The electronics box of a toy drone is open below and needs a cover that also carries the flight board. Datum: the middle of the box's underside, y to the rear.

- The shell's side walls are 29.8 mm apart inside and reach down to z = 0. Its front and rear walls, 39.8 mm apart outside, end at z = 4.9.
- The board's underside is at z = 5.2. The shell's 1.2 mm pegs come through it to z = 3.8 at (±6.8, -12.8) and (±6.8, 16). Its bosses with 1.1 mm pilots end on the board at (±11.8, 0).
- Front: 3 mm lamps at x = ±11.5, z = 4.8; a 2.4 mm lens at x = 0, z = 8.2. The camera's cushion needs a seat at z = 4.0.
- Rear: the battery socket, 5.9 mm wide, stands on the board at z = 6.0.
- A video module gives off 0.9 W to a 0.3 mm aluminium sheet, 27 mm wide, which is stuck on the floor from y = -10.5 to 14 and notched round the screws.
- A strap, 15 mm wide, runs across the underside at y = 0.

Buyers must see which of two propeller types belongs to each motor socket, at y = ±10.4. The anticlockwise type has two pips under each blade and belongs where x and y have the same sign; the clockwise type has one pip and belongs at the other two corners. Yearly need: 50,000.

I mould the cover in ABS as a 1 mm floor with low front and rear walls; the shell provides the sides. It slips between them with about 0.2 mm a side.

The front wall ends at the lamps' middle, so each part forms half of their bores. A tongue rises in the middle to close the wall up to the lens, and a lower one at the rear closes it under the battery socket.

Four posts end under the board and take the pegs in 1.4 mm holes. Two screws, 1.4 x 6 mm, go up through wells into the shell's bosses and clamp the board between both parts. The wells are 3.1 mm wide and 3.6 mm deep, so the heads stay inside.

Twelve slots, 1.2 mm wide, open the floor for cooling: the eight at the rear bare the aluminium sheet to the air outside, and the four at the front, which it covers only in part, also let air into the box. One or two dimples beside each motor socket show which propeller goes there, and cost nothing once they are in the mould.

The model, in build123d:

```python
"""Box cover."""

import math
from build123d import *

PITCH = 8
BRICK_PLAY = 0.2
DECK = 0.95  # the wall round the screw wells
DRAFT, ROUND_DRAFT = 0.6, 1  # on flat and on round walls
LEAN, ROUND_LEAN = (math.tan(math.radians(angle)) for angle in (DRAFT, ROUND_DRAFT))
FRAME_ROWS = 5
ROOF_COLUMNS = 4
CORNERS = {"front left": (-1, -1), "front right": (1, -1), "rear right": (1, 1), "rear left": (-1, 1)}
FIT_PLAY = 0.2  # between mouldings that latch or slip together
SPIN = {"front left": 1, "front right": -1, "rear right": 1, "rear left": -1}  # 1 is anticlockwise from above
PIPS, PIP_D, PIP_H, PIP_PITCH = {-1: 1, 1: 2}, 1, 0.2, 2
BOX_W, BOX_L, BOX_H, BOX_WALL = ROOF_COLUMNS * PITCH - BRICK_PLAY, FRAME_ROWS * PITCH - BRICK_PLAY, 12, 1
SEAM_Z, SEAM_GAP = 4.8, 0.2
LAMP_X, LAMP_D, LAMP_BOSS_D, LAMP_BOSS_L = 11.5, 3, 5, 2
TONGUE_FOOT, TONGUE_TOP = 6.2, 5
CAMERA_W, CAMERA_L, CAMERA_RIB = 5.6, 3.2, 0.9
CAMERA_Y = -BOX_L / 2 + BOX_WALL + 0.3
LENS_Z, LENS_D = BOX_H - BOX_WALL - CAMERA_W / 2, 2.4
CUSHION_W = 5
CUSHION_T = 2
CUSHION_Z = LENS_Z - CAMERA_W / 2 - 0.7 * CUSHION_T
SCREW_X = 11.8
SCREW_SEAT_Z = 3.6
BOSS_D = 3.2
SCREW_CLEAR_D = 1.6
SCREW_WELL_D = 3.1
SCREWS = [(-SCREW_X, 0), (SCREW_X, 0)]
POSTS = [(x, y) for x in (-6.8, 6.8) for y in (-12.8, 16)]
PEG_HOLE_D = 1.4
VENT_ROWS, VENT_PITCH, VENT_W, VENT_L = [(-11, 4), (11, 8)], 2.4, 1.2, 6  # y and count of the floor's slots, before and behind the strap
BOARD_T = 0.8
BOARD_Z = 5.2
BOARD_TOP = BOARD_Z + BOARD_T
MOTOR_SOCKET_Y = 10.4
UP = (Align.CENTER, Align.CENTER, Align.MIN)


def pair(x, y, pitch, along_x=True):
    return [(x + k * pitch / 2, y) if along_x else (x, y + k * pitch / 2) for k in (-1, 1)]


def spaced(count, pitch):
    return [(k - (count - 1) / 2) * pitch for k in range(count)]


def turned(profile):
    """A solid of revolution about z from (radius, height) points."""
    with BuildPart() as body:
        with BuildSketch(Plane.XZ):
            Polygon(*profile, align=None)
        revolve(axis=Axis.Z)
    return body.part


def post(diameter, foot, tip):
    """A drafted round post or core pin, with the given diameter at its tip."""
    return turned([(0, foot), (diameter / 2 + abs(tip - foot) * ROUND_LEAN, foot), (diameter / 2, tip), (0, tip)])


def front_plane():
    """Upright just outside the front wall, facing into the box."""
    return Plane((0, -BOX_L / 2 - LAMP_BOSS_L, 0), x_dir=(-1, 0, 0), z_dir=(0, 1, 0))


def lamp_bosses(side):
    """The upper (1) or lower (-1) halves of the two round bosses on the front."""
    with BuildPart() as bosses:
        with BuildSketch(front_plane()):
            with Locations((-LAMP_X, SEAM_Z), (LAMP_X, SEAM_Z)):
                Circle(LAMP_BOSS_D / 2)
        extrude(amount=LAMP_BOSS_L + BOX_WALL / 2)
        split(bisect_by=Plane.XY.offset(SEAM_Z + side * SEAM_GAP / 2), keep=Keep.TOP if side > 0 else Keep.BOTTOM)
    return bosses.part


def front_holes():
    """The bores for the two lamps and the lens, half in the shell and half in the cover."""
    with BuildPart() as holes:
        with BuildSketch(front_plane()):
            with Locations((-LAMP_X, SEAM_Z), (LAMP_X, SEAM_Z)):
                Circle(LAMP_D / 2 + 0.1)
            with Locations((0, LENS_Z)):
                Circle(LENS_D / 2 + 0.1)
        extrude(amount=LAMP_BOSS_L + BOX_WALL + 0.15)
    return holes.part


COVER_W = BOX_W - 2 * BOX_WALL - 2 * FIT_PLAY


def cover_body():
    """The outside of the cover, as high as its tongue."""
    with BuildPart() as body:
        with BuildSketch():
            Rectangle(COVER_W - 2 * SEAM_Z * LEAN, BOX_L - 4 * SEAM_Z * LEAN)
        extrude(amount=LENS_Z - SEAM_GAP / 2, taper=-DRAFT)
        fillet(body.edges().group_by(Axis.Z)[0].filter_by(Axis.X), BOX_WALL)
        with Locations(*SCREWS):
            add(post(SCREW_WELL_D, 0, SCREW_SEAT_Z), mode=Mode.SUBTRACT)
        with Locations(*[(sx * SCREW_X, sy * MOTOR_SOCKET_Y + y) for name, (sx, sy) in CORNERS.items() for y in spaced(PIPS[SPIN[name]], PIP_PITCH)]):
            Cylinder(PIP_D / 2, PIP_H, align=UP, mode=Mode.SUBTRACT)
    return body.part


seam = SEAM_Z - SEAM_GAP / 2
with BuildPart() as part:
    add(cover_body())
    with BuildSketch(Plane.XY.offset(BOX_WALL)):
        Rectangle(BOX_W, BOX_L - 2 * BOX_WALL - 0.2)
    extrude(amount=LENS_Z, taper=-DRAFT, mode=Mode.SUBTRACT)
    # above the seam only two tongues remain: under the lens and under the battery socket
    with BuildSketch(front_plane()):
        with Locations((0, seam)):
            Rectangle(BOX_W, BOX_H, align=(Align.CENTER, Align.MIN))
        Polygon((TONGUE_FOOT / 2, seam), (TONGUE_TOP / 2, LENS_Z), (-TONGUE_TOP / 2, LENS_Z), (-TONGUE_FOOT / 2, seam), align=None, mode=Mode.SUBTRACT)
    extrude(amount=BOX_L + 2 * LAMP_BOSS_L, mode=Mode.SUBTRACT)
    with Locations((0, BOX_L / 2, BOARD_TOP - SEAM_GAP)):
        Box(BOX_W, 4 * BOX_WALL, BOX_H, align=UP, mode=Mode.SUBTRACT)
    add(lamp_bosses(-1))
    add(front_holes(), mode=Mode.SUBTRACT)
    # seat for the camera's cushion; posts and screw wells carry the board
    with BuildSketch(Plane.XY.offset(BOX_WALL)):
        with Locations(*pair(0, CAMERA_Y - BOX_WALL / 2, CUSHION_W / 2)):
            Rectangle(CAMERA_RIB + 0.2, CAMERA_L + BOX_WALL / 2, align=(Align.CENTER, Align.MIN))
    extrude(amount=CUSHION_Z - BOX_WALL, taper=DRAFT)
    with Locations(*POSTS):
        add(post(BOSS_D, BOX_WALL, BOARD_Z))
        add(post(PEG_HOLE_D, BOARD_Z, BOX_WALL + 0.4), mode=Mode.SUBTRACT)
    with Locations(*SCREWS):
        add(post(SCREW_WELL_D + 2 * DECK, BOX_WALL, SCREW_SEAT_Z + BOX_WALL))
        add(post(BOSS_D + 0.2, SCREW_SEAT_Z, BOARD_Z))
        add(post(SCREW_WELL_D, 0, SCREW_SEAT_Z), mode=Mode.SUBTRACT)
        add(post(SCREW_CLEAR_D, BOARD_Z, SCREW_SEAT_Z), mode=Mode.SUBTRACT)
    with BuildSketch():
        with Locations(*[(x, y) for y, count in VENT_ROWS for x in spaced(count, VENT_PITCH)]):
            SlotOverall(VENT_L, VENT_W, rotation=90)
    extrude(amount=BOX_WALL, mode=Mode.SUBTRACT)

result = part.part
```
